- Backs a pull-off rubber cup on a bench mixer and roofs the opening below it. It orbits on a 2 mm radius at 3,000 rpm.
- Datum: top of the bearing housing, on its axis. The housing has a 16 mm bore and three M3 threads at 12.5 mm radius. A screw head in the bore, 7.6 mm across and on the same axis, ends 1.3 mm below the datum.
- The rubber cup's socket fits a round 68 mm across with two flats 64 mm apart, 6.5 mm high. Ribs squeeze it, and beads hook 0.9 mm under its lower edge. The cup's stem and inner ring bear at z = 2.5.
- A fixed dam, up to 22 mm from the motor axis, ends 2 mm below the datum.
- Loads: 15 N down; 50 N up when the cup is pulled off.
- Washed with water and 70 % ethanol.
- 3,000 a year.

The rubber needs a stiff core, yet every gram that orbits must be balanced. Glass-filled nylon, injection moulded, gives a light, rigid dish in one shot.

The floor is 2.5 mm and the rim 3 mm at its base, close enough to cool evenly. At 34 mm radius the rim reaches well past the dam on every side of the orbit, so drips fall outside it. The underside is flat, which keeps the 2 mm gap.

The upper 3.5 mm of the rim leans in by 25°, so the socket's ribs ride up instead of catching. The lower edge is broken by only 0.3 mm, because the beads hold there.

A hollow spigot, 15.9 mm across and 1.5 mm long, centres the dish in the housing's bore. Its inside is 12 mm across, so it passes round the screw head. Three 3.4 mm holes take the screws.

The part in build123d (millimetres):

```python
"""Platform. Dish that backs the head and roofs the shell's opening; a spigot centres it on the bearing housing."""

from math import radians, tan
from build123d import *

M3_CLEAR = 3.4
HOUSING_BORE = 16
HOUSING_SCREW_R = 12.5
PLATFORM_SCREWS_AT = 90
PLATFORM_R = 34
PLATFORM_T = 2.5
RIM_H = 6.5
RIM_T = 3
FLAT, LEAD_IN, LEAD_H, RIM_BREAK = 2, 25, 3.5, 0.3  # two flats key the head; the rim's lead-in and lower edge
HEAD_R = 43.5
UP = (Align.CENTER, Align.CENTER, Align.MIN)


def slope(angle):
    return tan(radians(angle))


def keyed(*outline):
    """A form that follows the platform's rim and its two flats; each point is (how far outside the rim, z)."""
    with BuildPart() as form:
        with BuildSketch(Plane.XZ):
            Polygon((0, outline[0][1]), *[(PLATFORM_R + out, z) for out, z in outline], (0, outline[-1][1]), align=None)
        revolve(axis=Axis.Z)
        with BuildSketch(Plane.XZ):
            side = [(PLATFORM_R - FLAT + out, z) for out, z in outline]
            Polygon(*side, *[(-x, z) for x, z in side[::-1]], align=None)
        extrude(amount=HEAD_R, both=True, mode=Mode.INTERSECT)
    return form.part


with BuildPart() as platform:
    add(keyed((-RIM_BREAK, 0), (0, RIM_BREAK), (0, RIM_H - LEAD_H), (-LEAD_H * slope(LEAD_IN), RIM_H)))
    add(keyed((-RIM_T - 1, PLATFORM_T), (-RIM_T, PLATFORM_T + 1), (0.2 - RIM_T, RIM_H)), mode=Mode.SUBTRACT)
    with BuildSketch():
        Circle(HOUSING_BORE / 2 - 0.05)
        Circle(HOUSING_BORE / 2 - 2, mode=Mode.SUBTRACT)
    extrude(amount=-1.5, taper=1)
    with PolarLocations(HOUSING_SCREW_R, 3, PLATFORM_SCREWS_AT):
        Cylinder(M3_CLEAR / 2, PLATFORM_T, align=UP, mode=Mode.SUBTRACT)

result = platform.part
```
